A drone's cargo cradle stands on two round metal rods, 10 mm in diameter, that lie along the ground. Each rod end needs a soft foot that takes up the landing, keeps the rod off stones, and does not slip off.

- The rod's end is free, and the foot may reach past it.
- A bar crosses on top of the rod, with its near face 99.5 mm from the end. The foot must stay clear of it.
- Standing, each foot bears about 80 N; in a hard landing, 161 N.
- The rod's axis should stand about 14 mm off the ground. Screw ends at the crossing bar reach 10 mm below that axis, and must not touch the ground.
- Feet wear out, and are replaced in the field.
- Four a cradle, 96 a year.

A wearing part that is replaced in the field should be cheap and quick to change, so it is a length of foam tube, cut to 78 mm.

The outside diameter of 28 mm puts the rod's axis 14 mm above the ground, with about 9 mm of foam under the metal. The bore is 9 mm on a 10 mm rod, so the foam is stretched on and grips; cable ties round it keep it from creeping off.

The foot reaches 8 mm past the rod's end, which covers the cut edge. The other 70 mm lie on the rod and end 29.5 mm short of the crossing bar. In a hard landing, with a contact about 15 mm wide, the pressure is 161 / (70 × 15) = 0.15 MPa. The screw ends allow only 4 mm of sinking, so a foam has to be tried under that load before its grade is fixed.

The model, in CadQuery:

```python
"""Foot sleeve."""

import cadquery as cq

FOAM_D = 28
FOAM_BORE = 9
FOAM_L = 78

result = (
    cq.Workplane("YZ")
    .circle(FOAM_D / 2)
    .circle(FOAM_BORE / 2)
    .extrude(FOAM_L)
)
```
